For a blind drive, 100,000 a year: the shaft that takes torque from the last gear to an acetal chain sprocket, 0.45 N m in normal use and 1.16 N m when someone tugs the chain with 100 N. Heights are from the shaft's rear end. It turns at 40 rpm in a 4 mm bush from -0.4 to 3.6 mm and a 6 mm bush from 13.7 to 19.7 mm; the steel gear fills 7.45 to 13.4 mm and has a 6.05 mm D bore with its flat 2.45 mm from the axis, and the sprocket slips on by hand from the top, with its hub from 21.1 mm, a blind end at 29.9 mm, a flat 1.5 mm from the axis, and the chain's pull at 26.1 mm. Both flats face the same way, and the sprocket end is within reach of damp hands.

The chain pulls beyond the front bush, so bending is checked there first: 100 N × 9.4 mm on a 5.95 mm diameter gives 940 / 20.7 = 45 MPa. That is low for stainless steel 303, which turns cleanly and doesn't rust at the open end.

The rear steps down to a 3.95 mm journal, and its shoulder keeps the shaft from sinking through the bush. Both journals are turned in one chucking so that they run true.

Two flats carry the torque. The steel gear needs only a shallow one, 2.4 mm from the axis. The softer sprocket gets a deep one at 1.5 mm, which makes the flat 5.1 mm wide and 8.8 mm long. The step where it starts is also the sprocket's seat. The gear's flat ends at 13.55 mm and stops the gear upward. A 4 mm groove below takes an E-clip. No torque passes it, and the chain alone bends it at 62 N × 5.9 mm / 6.3 mm³ = 58 MPa.

CAD program (build123d, mm):

```python
"""Output shaft. Its origin is the rear end. The gear drives it by one flat, and it drives the sprocket by the other."""

from build123d import *

CORE_DRAFT = 0.6
LEAD_IN = 0.3
CLIP_PLAY = 0.05
SHAFT_D, JOURNAL_D = 5.95, 3.95
GEAR_FLAT, SPROCKET_FLAT = 2.4, 1.5  # from the axis; the acetal sprocket needs the wider flat
SHAFT_Z, SHAFT_TOP = 6.3, 36.2
JOURNAL_TOP, GEAR_SEAT, GEAR_FLOAT, SPROCKET_SEAT = 10, 19.7, 0.15, 27.4
CLIP_GROOVE = 4
CLIP_T = 0.7
CLIP_Z = 13
OUTPUT_Z = CLIP_Z + CLIP_T + CLIP_PLAY


def level(z):
    return Plane.XY.offset(z)


def drafted(plan, height, draft, mode=Mode.ADD):
    """A plan drawn up or down, narrowing as it goes."""
    with BuildPart() as prism:
        extrude(plan, abs(height), taper=draft)
    add(prism.part if height > 0 else prism.part.mirror(level(plan.vertices()[0].Z)), mode=mode)


def block(xs, ys, root, tip, draft=CORE_DRAFT, mode=Mode.ADD):
    """A rib or pocket that narrows from its root to its tip."""
    with BuildSketch(level(root)) as plan:
        with Locations((sum(xs) / 2, sum(ys) / 2)):
            Rectangle(abs(xs[1] - xs[0]), abs(ys[1] - ys[0]))
    drafted(plan.sketch, tip - root, draft, mode)


def polygon(points, plane=Plane.XZ):
    with BuildSketch(plane) as shape:
        with BuildLine():
            Polyline(*points, close=True)
        make_face()
    return shape.sketch


r, journal, groove, c = SHAFT_D / 2, JOURNAL_D / 2, CLIP_GROOVE / 2, LEAD_IN
steps = [(0, SHAFT_Z), (journal - c, SHAFT_Z), (journal, SHAFT_Z + c), (journal, JOURNAL_TOP), (r - c, JOURNAL_TOP), (r, JOURNAL_TOP + c), (r, CLIP_Z), (groove, CLIP_Z),
         (groove, OUTPUT_Z), (r, OUTPUT_Z), (r, SHAFT_TOP - c), (r - c, SHAFT_TOP), (0, SHAFT_TOP)]
with BuildPart() as shaft:
    revolve(polygon([(x, z - SHAFT_Z) for x, z in steps]), Axis.Z)
    for flat, start, end in ((GEAR_FLAT, SHAFT_Z, GEAR_SEAT + GEAR_FLOAT), (SPROCKET_FLAT, SPROCKET_SEAT, SHAFT_TOP)):
        block((flat, SHAFT_D), (-SHAFT_D, SHAFT_D), start - SHAFT_Z, end - SHAFT_Z, 0, Mode.SUBTRACT)

result = shaft.part
```
